This frame carries a drone's slung load and the servo that lets it go. Origin: on the belly plate's underside, above the load; x to the right as one faces the drone's nose, y aft, depths downward.

- Load: 3 kg on a cord or ring up to 4 mm thick, snatching to 90 N, on a 3 mm pin along y at depth 19. The pin draws aft by 9.5 mm to open.
- The pin runs in plain bushes, 4.5 mm outside and 5 mm long.
- Its 8 mm head lies behind y = 15; keep that space free below depth 15.
- Plate studs: M3 at (-10, 0), (10, 0) and (8, 47), with root flanges 4.5 x 0.8 mm.
- Servo: shaft along x at y = 38.5, depth 8.5. The case is 24 mm long and 12 mm wide, centred on y = 32.5; its ears bear at x = -4.2, with M2 screws 29 mm apart.
- A camera mount begins at y = -17.5; nothing may hang below depth 45.
- Sea water; 1,000 a year.

Pin, servo and studs must keep their places to each other, so I mill the frame in one piece from 6061 and hard-anodise it against salt and the rubbing line.

The load hangs in a 5 mm slot between two cheeks, so the pin is held on both sides. The front cheek is 5 mm thick, for one bush. The rear one is 12 mm, for two, because they alone guide the pin when it is open. The slot leaves 5.5 mm above the pin for the cord. At 90 N each cheek carries 45 N; the thinner front one has 19.1 mm2 beside its bush, so it sees 2.4 MPa.

A 4 mm cord has 0.5 mm of room on each side, so the load need swing only 3 degrees fore or aft to press it on the slot's mouth, 10 mm below the pin, where a sharp edge could cut it. I therefore round the slot's edges to 1 mm, at the mouth and up both sides. The stub's outer bottom edges are chamfered.

The slot lies midway between the two front studs, so they share the pull. The base is 2.5 mm thick; 45 N over the 5.8 mm from cheek to stud bends it to about 17 MPa. Shallow recesses clear the studs' flanges.

Two posts take the servo's ears, with 24.4 mm between them for the case. The case's top lies at depth 2.5, level with the base's underside, and would have no play upward; so the base is milled 0.2 mm thinner between the posts. The front post runs into the stub, and everything behind the cheeks stops at depth 11.5, above the pin's head.

The model, in CadQuery:

```python
"""Release frame.

The model's z = 0 is the belly plate's underside and z points up, so depths are negative.
PLATE_Z, SERVO_Z, STUB_Z, JAW_TOP and PIN_Z are heights above the ground on which the drone stands.
"""

import cadquery as cq

PLATE_Z = 157
STUD_RECESS_D, STUD_RECESS = 5, 1  # room for a stud's root flange
SERVO_SIZE = (24, 12, 16)
SERVO_OFFSET = 6
SERVO_EAR_Z = 4.5
SERVO_SCREWS = 29
SERVO_PLAY = 0.2  # between the case and the base
BRACKET_T, POST_W, POST_OVER = 2.5, 5, 3
SERVO_Z = PLATE_Z - BRACKET_T - SERVO_SIZE[1] / 2
STUB_W, STUB_Z, STUB_CHAMFER = 8.4, 127, 1.5
JAW_GAP, JAW_TOP, FRONT_CHEEK, REAR_CHEEK = 5, 145, 5, 12
JAW_ROUND = 1  # the cord bears on the slot's edges when the load swings
PIN_Z = 138
PIN_BUSH_D = 4.5
CRANK_Y = 38.5
RELEASE_SERVO_X = SERVO_EAR_Z - STUB_W / 2
RELEASE_SERVO_Y = CRANK_Y - SERVO_OFFSET
RELEASE_STUDS = ((-10, 0), (10, 0), (8, 47))
SERVO_HOLES = [side * SERVO_SCREWS / 2 for side in (-1, 1)]  # from the middle of the case
POST_YS = [side * (SERVO_SIZE[0] + POST_W + 0.4) / 2 for side in (-1, 1)]


def servo_posts(middle_y, top_x):
    """The two posts that a servo's ears are screwed to, in plan."""
    return (
        cq.Sketch()
        .push([(top_x - SERVO_EAR_Z / 2, middle_y + y) for y in POST_YS])
        .rect(SERVO_EAR_Z, POST_W)
    )


POST_DROP = PLATE_Z - SERVO_Z + POST_OVER
STUB_FRONT, STUB_REAR = -JAW_GAP / 2 - FRONT_CHEEK, JAW_GAP / 2 + REAR_CHEEK
STUB_HEEL = RELEASE_SERVO_Y + POST_YS[0] + POST_W / 2


def release_frame_plan():
    (wing, _), (tail, tail_y) = RELEASE_STUDS[1:]
    edge, rear = wing + 4, tail_y + POST_W
    corners = [
        (-edge, STUB_FRONT),
        (edge, STUB_FRONT),
        (edge, -STUB_FRONT),
        (tail + 4, rear),
        (-STUB_W / 2, rear),
        (-STUB_W / 2, STUB_REAR),
        (-edge, -STUB_FRONT),
    ]
    return (
        cq.Sketch()
        .polygon(corners + corners[:1])
        .vertices()
        .filter(lambda corner: abs(corner.Y - STUB_REAR) > 0.01)
        .fillet(1.5)
        .reset()
        .vertices(cq.selectors.NearestToPointSelector((-STUB_W / 2, STUB_REAR, 0)))
        .fillet(7)
        .reset()
    )


def hanging_box(width, front, rear, top, height):
    """A box across the middle, from front to rear, that hangs from the height top."""
    return (
        cq.Workplane("XY", origin=(0, (front + rear) / 2, top))
        .rect(width, rear - front)
        .extrude(-height)
    )


# The cheeks, from the top of the slot down, with the slot's edges rounded for the cord
cheeks = (
    hanging_box(STUB_W, STUB_FRONT, STUB_REAR, JAW_TOP - PLATE_Z, JAW_TOP - STUB_Z)
    .faces("<Z")
    .edges("|Y")
    .chamfer(STUB_CHAMFER)
    .cut(hanging_box(STUB_W, -JAW_GAP / 2, JAW_GAP / 2, JAW_TOP - PLATE_Z, JAW_TOP - STUB_Z))
)
cheeks = cheeks.edges(
    cq.selectors.BoxSelector(
        (-STUB_W, -JAW_GAP / 2 - 0.1, STUB_Z - PLATE_Z - 1),
        (STUB_W, JAW_GAP / 2 + 0.1, JAW_TOP - PLATE_Z - 0.1),
    )
).fillet(JAW_ROUND)

frame = (
    cq.Workplane("XY")
    .placeSketch(release_frame_plan())
    .extrude(-BRACKET_T)
    .union(
        cq.Workplane("XY")
        .placeSketch(servo_posts(RELEASE_SERVO_Y, RELEASE_SERVO_X))
        .extrude(-POST_DROP)
    )
    .union(hanging_box(STUB_W, STUB_FRONT, STUB_HEEL, 0, POST_DROP))
    .union(hanging_box(STUB_W, STUB_FRONT, STUB_REAR, 0, PLATE_Z - JAW_TOP))
    .union(cheeks)
)

# Play over the servo's case, between the posts
frame = frame.cut(
    hanging_box(
        STUB_W,
        RELEASE_SERVO_Y + POST_YS[0] + POST_W / 2,
        RELEASE_SERVO_Y + POST_YS[1] - POST_W / 2,
        SERVO_PLAY - BRACKET_T,
        SERVO_PLAY,
    )
)

result = (
    frame.copyWorkplane(cq.Workplane("XY"))
    .pushPoints(RELEASE_STUDS)
    .cboreHole(2 * 1.6, STUD_RECESS_D, STUD_RECESS)
    .copyWorkplane(cq.Workplane("YZ", origin=(STUB_W / 2, 0, 0)))
    .pushPoints([(RELEASE_SERVO_Y + hole, SERVO_Z - PLATE_Z) for hole in SERVO_HOLES])
    .hole(2)
    .copyWorkplane(cq.Workplane("XZ", origin=(0, STUB_FRONT, 0)))
    .pushPoints([(0, PIN_Z - PLATE_Z)])
    .hole(PIN_BUSH_D)
)
```
